Two of these carry the spray tank of a large drone and tie its welded skid frame together; we need 48 a year. Measure from the middle of the frame and from the top face of its four cross members. These are aluminium, 30 mm wide, centred at 165 and 412 mm to each side of the middle, and the bearers lie across them, 115 mm off the centre line. Full, the tank puts 3,000 N on the pair at rest, over some 880 mm of length, and 1.8 times that at full thrust.

Its sump hangs 48 mm below the tank floor and is 192 mm wide. Suction hoses of 32 mm run lengthwise on the centre line, 23 mm below the tank floor, over a 2 mm guard on the cross members. At each end a pump shelf of about 3 kg sits over both bearers, with M6 screws from outside at 470 and 580 mm, 25 mm above the cross members. Expect wet chemicals and mud.

The height comes from what hangs under the tank. The hose reaches 39 mm below the floor and the sump 48 mm, so a section 50 mm high keeps both above the cross members.

I take 25 × 50 mm box section with a 1.5 mm wall, in 6061-T6, which welds to the frame. On the 330 mm middle span each bearer carries 1.7 N/mm at rest, so 1.7 × 330² / 8 = 23 N·m, or about 8 MPa, and 15 MPa at full thrust. Strength is no concern.

At 115 mm off centre, the inner faces stand 6.5 mm from the sump, so they also keep the tank from moving sideways. The length is 1,200 mm, which leaves 20 mm beyond the last shelf screw. A wall of 1.5 mm is too thin to tap, so four 9 mm holes in the outer wall take M6 rivet nuts. The bearer is sawn, drilled in a jig, deburred by hand, and powder-coated with the frame after welding.

The model, in CadQuery:

```python
"""Tank bearer.

x = 0 is the middle of the frame. y = 0 and z = 0 are the middle of the section,
115 off the centre line and 25 above the cross members. The outer wall is at -y.
"""

import cadquery as cq

SIDES = (1, -1)
BEARER = (25, 50)
BEARER_WALL = 1.5
BEARER_L = 1200
RIVET_NUT_D = 9
SHELF_SCREWS = (470, 580)

BEARER_NUTS = [(s * x, 0) for s in SIDES for x in SHELF_SCREWS]

bearer = (
    cq.Workplane("XY")
    .box(BEARER_L, *BEARER)
    .edges("|X")
    .fillet(BEARER_WALL)
    .cut(cq.Workplane("XY").box(BEARER_L, BEARER[0] - 2 * BEARER_WALL, BEARER[1] - 2 * BEARER_WALL))
    .faces("<Y")
    .workplane(origin=(0, 0, 0))
    .pushPoints(BEARER_NUTS)
    .hole(RIVET_NUT_D, BEARER_WALL)
)

result = bearer
```
